- First gear of a landing gear drive, on the shaft of a small brushed motor.
- Measured from the motor's face: the shaft is 1.0 mm in diameter, knurled, and ends at 3.8 mm. A plate covers the face up to 1.0 mm.
- Mating wheel: 26 teeth, module 0.2, 20°, profile shift −0.4, tip 5.44 mm. Its axis is 3.7 mm away and its teeth lie between 1.6 and 3.6 mm.
- The lead screw's end turns slower on the same axis, from 4.4 mm on. The pinion must not touch it.
- The plate's bore is 4.01 mm, and goes over the fitted pinion.
- Duty: up to 20,000 rpm either way, 2.25 mN·m stalled, greased.
- Annual quantity 60,000.

The wheel's 26 teeth and the 3.7 mm centres leave 11 for the pinion. A shift of +0.4 balances the wheel's and thickens the small teeth at their root. The root is 1.86 mm across, so 0.44 mm of steel remains round the bore.

Steel powder (42CrMo4) is moulded and sintered to the tooth form; only the bore is reamed.

- The bore is 0.98 mm, which gives 0.02 mm of grip on the knurl. A chamfer on the end that faces the motor starts it on the shaft.
- It is 2.6 mm long, from 1.2 to 3.8 mm. That covers the wheel's 2 mm with some to spare at both ends, clears the plate by 0.2 mm, and leaves 0.6 mm to the screw's end.
- The tip diameter of 2.76 mm passes through the plate's bore.

The part in CadQuery (millimetres):

```python
"""Motor pinion. Pressed on the motor's knurled shaft with its top first: z = 0 is the end away from the motor, 3.8 mm from the motor's face, and Z points toward the motor."""

import math
import cadquery as cq

SHAFT_D = 1
MODULE = 0.2
PRESSURE = 20
MOTOR_PINION = (11, 0.4, 2.76, 0)  # teeth, shift, tip, backlash
PINION_W = 2.6
GRIP = 0.02  # each gear's bore is this much smaller than its seat
PINION_BORE = SHAFT_D - GRIP


def teeth(gear):
    """An involute spur gear's outline, with a tooth on +X."""
    count, shift, tip_d, backlash = gear
    alpha, pitch = math.radians(PRESSURE), MODULE * count / 2
    base, tip, root = pitch * math.cos(alpha), tip_d / 2, pitch - MODULE * (1.25 - shift)
    thick = MODULE * (math.pi / 2 + 2 * shift * math.tan(alpha)) - backlash

    def half(r):
        roll = math.acos(min(base / r, 1))
        return thick / (2 * pitch) + math.tan(alpha) - alpha - math.tan(roll) + roll

    def at(r, angle):
        return r * math.cos(angle), r * math.sin(angle)

    radii, foot = [base + (tip - base) * k / 4 for k in range(5)], half(base)
    outline = cq.Workplane("XY").moveTo(*at(root, -foot))
    for k in range(count):
        middle, following = 2 * math.pi * k / count, 2 * math.pi * (k + 1) / count
        rising = [at(r, middle - half(r)) for r in radii]
        falling = [at(r, middle + half(r)) for r in reversed(radii)]
        outline = (
            outline.lineTo(*rising[0])
            .spline(rising[1:], includeCurrent=True)
            .threePointArc(at(tip, middle), falling[0])
            .spline(falling[1:], includeCurrent=True)
            .lineTo(*at(root, middle + foot))
            .threePointArc(at(root, (middle + following) / 2), at(root, following - foot))
        )
    return outline.close()


gear = MOTOR_PINION
width = PINION_W
bore = PINION_BORE

result = (
    teeth(gear)
    .extrude(width)
    .faces(">Z")
    .workplane(origin=(0, 0, width))
    .cskHole(bore, bore + 0.2, 90)
)
```
